At each of its two hinges, the lid of a small household robot turns on two moulded pins, 3.2 mm in diameter and 2.6 mm long, one on each side of a 13 mm wide arm; the body holds only the upper half of each bearing, and this part closes the lower half. Measured from the arm's middle on the hinge axis (x along it, y forward, z up), the body's half bearings end at z 0 and lie at x 7 to 8.6 on both sides, two bosses 4.6 mm across with 1.75 mm pilot holes come down to z -1.2 at x ±10.6, y 5.4, and the arm reaches forward to y 7 when shut and swings down and back through 100°. The pins press down with about 1.5 N in all when the lid's latches let go; it works indoors, and 400,000 are needed a year.

Both pins need a lower half bearing, and one fork is quicker to place than two loose caps. I mould it in ABS, 31 mm wide and 3.3 mm thick. Its slot is 13.6 mm wide, which leaves the arm 0.3 mm each side, and it is open to the rear, where the arm swings. The crossbar starts at y 7.7, clear of the shut arm by 0.7 mm.

A half-round groove of 3.4 mm runs across both prongs and leaves 1.6 mm of plastic under the pins, ample for 1.5 N. Round sockets 4.8 mm wide and 1.2 mm deep fit over the bosses, so these place the keeper and the screws only clamp it. A 2.2 x 6.5 screw passes 2.1 mm of keeper and bites 4.4 mm into the boss. The underside is flat and everything else opens upward or straight through, so the mould needs no slide.

The model, in CadQuery:

```python
"""Hinge keeper. A fork that closes both bearings of a hinge from below; its origin is on the hinge axis"""

import cadquery as cq

DRAFT = 1.0
PLAY = 0.2  # between mouldings
NECK_W = 13
PIVOT_D = 3.2
NECK_AHEAD = 7
KEEPER_SCREW, KEEPER_W, KEEPER_HEEL, KEEPER_T, KEEPER_SEAT = (10.6, 5.4), 31, 11, 3.3, 1.2
CLEAR = 2.5
BOSS = 4.6

x_out, x_in = KEEPER_W / 2, (NECK_W + 0.6) / 2
y_tip, y_in = -(PIVOT_D + 0.3), NECK_AHEAD + 0.7

outline = (
    cq.Sketch()
    .polygon(
        [
            (-x_out, y_tip),
            (-x_in, y_tip),
            (-x_in, y_in),
            (x_in, y_in),
            (x_in, y_tip),
            (x_out, y_tip),
            (x_out, KEEPER_HEEL),
            (-x_out, KEEPER_HEEL),
            (-x_out, y_tip),
        ]
    )
    .vertices()
    .fillet(0.6)
)

pivot = cq.Workplane("YZ").circle((PIVOT_D + PLAY) / 2).extrude((KEEPER_W + 1) / 2, both=True)

keeper = (
    cq.Workplane("XY", origin=(0, 0, -KEEPER_T))
    .placeSketch(outline)
    .extrude(KEEPER_T, taper=DRAFT)
    .cut(pivot)
    .copyWorkplane(cq.Workplane("XY"))
    .pushPoints([(-KEEPER_SCREW[0], KEEPER_SCREW[1]), KEEPER_SCREW])
    .cboreHole(CLEAR, BOSS + PLAY, KEEPER_SEAT)
)

# lead-in at the mouths of the boss seats
keeper = keeper.faces(">Z").edges(cq.selectors.RadiusNthSelector(-1)).chamfer(0.15)

result = keeper
```
